We need the wheel that takes the motor's drive in a yacht servo's gear train. A 7-tooth pinion of module 0.3, 20° and profile shift +0.6 turns it from 5.7 mm away, at up to 8,000 rpm and with about 5 mN·m on the wheel at stall. It passes that torque to a bronze pinion of 8 teeth, module 0.3 and shift +0.53, whose lowest 0.64 mm of teeth are turned down to 2.7 mm diameter below a 3.24 mm shoulder. From the wheel's underside, the next wheel starts 0.85 mm up and the floor of a 10 mm round well lies 0.2 mm down, with a thrust face for the pinion 0.05 mm down. Yearly need: 40,000, running in grease.

With 5.7 mm centres and a 7-tooth pinion the wheel has 31 teeth, shifted by -0.6 to match. It is 9.57 mm over its tips and clears the well by about 0.2 mm all round.

The tooth load is only about 1 N, so a 0.6 mm face in free-cutting brass is enough, and it leaves 0.25 mm to the next wheel. The blank is turned, the bore broached and the teeth hobbed.

The bore is splined to fit the pinion's stub teeth: tight on their tips, which centre it, and slightly free on their flanks, which only carry torque. A bevel on the upper side of the bore leads it on to the stubs, up to the shoulder.

Bronze is soft enough to stake. A recess in the underside, 3.2 mm wide and 0.2 mm deep, takes the spread ends of the stubs, so nothing stands out towards the thrust face.

The model, in build123d:

```python
"""First wheel."""

import math
from build123d import *

MODULE = 0.3
FIRST_WHEEL = (MODULE, 31, -0.6, 9.57)
PINION = (MODULE, 8, 0.53, 3.24)
PRESSURE_ANGLE, BACKLASH = 20, 0.015
FIRST_B = 0.6
STUB_D, STUB_BORE, STUB_MOUTH_D, STUB_PRESS, STUB_PLAY = 2.7, 2.2, 2.6, 0.015, 0.02  # stub teeth that carry the wheels
STAKE_D = 3.2
STAKE_DEPTH = 0.2
UP = (Align.CENTER, Align.CENTER, Align.MIN)
DOWN = (Align.CENTER, Align.CENTER, Align.MAX)


def polar(radius, angle):
    return radius * math.cos(angle), radius * math.sin(angle)


def tip_d(gear):
    return gear[3]


def root_d(gear):
    module, teeth, shift, _ = gear
    return module * (teeth - 2.5 + 2 * shift)


def half_tooth(gear, radius, pressure_angle=PRESSURE_ANGLE, backlash=BACKLASH):
    """Half the angle that an involute tooth takes up at that radius, in radians."""
    module, teeth, shift, _ = gear
    alpha = math.radians(pressure_angle)
    roll = math.acos(min(module * teeth / 2 * math.cos(alpha) / radius, 1))
    thickness = module * (math.pi / 2 + 2 * shift * math.tan(alpha)) - backlash
    return thickness / (module * teeth) + math.tan(alpha) - alpha - math.tan(roll) + roll


def toothed(gear, outside_d, pressure_angle=PRESSURE_ANGLE, backlash=BACKLASH):
    """The section of a spur gear or spline, with a tooth on +x."""
    module, teeth, *_ = gear
    root, tip = root_d(gear) / 2, outside_d / 2
    foot = max(root, module * teeth / 2 * math.cos(math.radians(pressure_angle)))
    radii = [foot + (tip - foot) * k for k in (0, 0.15, 0.4, 0.7, 1)]
    if foot > root:
        radii[0] = root
    flank = [(r, half_tooth(gear, r, pressure_angle, backlash)) for r in radii]
    pitch = 2 * math.pi / teeth
    with BuildSketch() as section:
        with BuildLine():
            for middle in (k * pitch for k in range(teeth)):
                rise = [polar(r, middle - half) for r, half in flank]
                fall = [polar(r, middle + half) for r, half in reversed(flank)]
                Spline(rise)
                ThreePointArc(rise[-1], polar(tip, middle), fall[0])
                Spline(fall)
                ThreePointArc(fall[-1], polar(root, middle + pitch / 2), polar(root, middle + pitch - flank[0][1]))
        make_face()
    return section.sketch


def stub_outline():
    """The corners of a wheel's splined bore, which takes its pinion's stub teeth: tight on their tips, free on their flanks."""
    teeth, root, tip = PINION[1], STUB_BORE / 2, (STUB_D - STUB_PRESS) / 2
    flank = [(r, half_tooth(PINION, r, backlash=BACKLASH - STUB_PLAY)) for r in (root, (root + tip) / 2, tip)]
    land = [(tip, flank[-1][1] * k) for k in (-0.5, 0, 0.5)]
    tooth = [(r, -half) for r, half in flank] + land + [(r, half) for r, half in reversed(flank)] + [(root, math.pi / teeth)]
    return [polar(r, 2 * math.pi * k / teeth + turn) for k in range(teeth) for r, turn in tooth]


gear = FIRST_WHEEL
width = FIRST_B
staked = True

with BuildPart() as part:
    extrude(toothed(gear, tip_d(gear)), amount=width, dir=(0, 0, 1))
    with BuildSketch():
        Polygon(stub_outline(), align=None)
    extrude(amount=width, mode=Mode.SUBTRACT)
    with Locations((0, 0, width)):
        Cone(0, STUB_MOUTH_D / 2, STUB_MOUTH_D / 2, align=DOWN, mode=Mode.SUBTRACT)
    if staked:
        Cylinder(STAKE_D / 2, STAKE_DEPTH, align=UP, mode=Mode.SUBTRACT)

result = part.part
```
